This shaft carries one propeller of a small drone: 0.7 N of lift and 6.8 mN m at 8,500 rpm, outdoors. In heights above the arm's underside, it runs in two 2 × 5 × 2.5 mm ball bearings whose lower faces lie at 1.5 and 11.9 mm, and the lift must pass into the upper one. Between them a plastic gear with a 2.05 mm bore fills 4.3 to 11.2 mm and is pressed on from below; above, from 17 to 22 mm, a plastic hub with a 1.65 mm bore is pressed on and secured by a radial screw at 18.3 mm. A loose steel shim, nominally 2.1 × 3 × 0.25 mm, lies between the lower bearing and the gear and leaves 0.05 mm of end float. The product needs 400,000 a year.

Gear and lower bearing come on from below, upper bearing and hub from above, so the shaft is thickest in the middle and steps down both ways.

A collar, 2.8 mm in diameter and 0.7 mm thick, lies under the upper bearing and carries the lift; the gear seats against its other side. The gear's seat is knurled to 2.1 mm and the hub's end to 1.7 mm, for torque. A groove 0.8 mm wide takes the tip of the hub's screw, so the propeller cannot fly off if the press fit creeps. At its 1.4 mm root, the full torque gives 16 × 6.8 / (π × 1.4³) = 13 MPa, which is little for steel.

At 400,000 a year I head it from stainless wire and roll the groove and knurls. Only the two 2 mm journals are ground, since only they need a bearing fit.

The part in FreeCAD (millimetres):

```python
"""Rotor shaft. The collar takes the lift, the groove the hub's screw."""

import FreeCAD as App
import Part
from FreeCAD import Vector

ARM_WALL = 1.1
POD_H = 13
BEARING_W = 2.5
LOW_BEARING = 1.5
SHIM_T, END_FLOAT = 0.25, 0.05
HIGH_BEARING = POD_H - ARM_WALL
SHAFT_D, GEAR_SEAT_D, SHAFT_END_D, SHAFT_TOP, COLLAR_D, COLLAR_T, SHAFT_GROOVE_D = 2, 2.1, 1.7, 22, 2.8, 0.7, 1.4
GEAR_HUB = (LOW_BEARING + BEARING_W + SHIM_T + END_FLOAT, HIGH_BEARING - COLLAR_T)
NECK_Z = 17
NECK_SCREW_Z = 18.3


def rect(x0, x1, y0, y1):
    return [(x0, y0), (x1, y0), (x1, y1), (x0, y1)]


def turned(profile):
    """Revolves a section (r, z) about z."""
    points = [Vector(r, 0, z) for r, z in profile]
    face = Part.Face(Part.makePolygon(points + points[:1]))
    return face.revolve(Vector(0, 0, 0), Vector(0, 0, 1), 360)


def shaft_profile():
    r, end, under = SHAFT_D / 2, SHAFT_END_D / 2, GEAR_HUB[1]
    return [(0, LOW_BEARING), (r - 0.3, LOW_BEARING), (r, LOW_BEARING + 0.3), (r, GEAR_HUB[0] + 0.5), (GEAR_SEAT_D / 2, GEAR_HUB[0] + 0.8),
            (GEAR_SEAT_D / 2, under), (COLLAR_D / 2, under), (COLLAR_D / 2, HIGH_BEARING), (r, HIGH_BEARING),
            (r, NECK_Z - 0.3), (end, NECK_Z), (end, SHAFT_TOP - 0.3), (end - 0.3, SHAFT_TOP), (0, SHAFT_TOP)]


SHAFT_GROOVE = (NECK_SCREW_Z - 0.4, NECK_SCREW_Z + 0.4)

# The gear's seat and the hub's end are knurled, and drawn plain
part = turned(shaft_profile())
part = part.cut(turned(rect(SHAFT_GROOVE_D / 2, SHAFT_D, *SHAFT_GROOVE)))

result = part
Part.show(result)
```
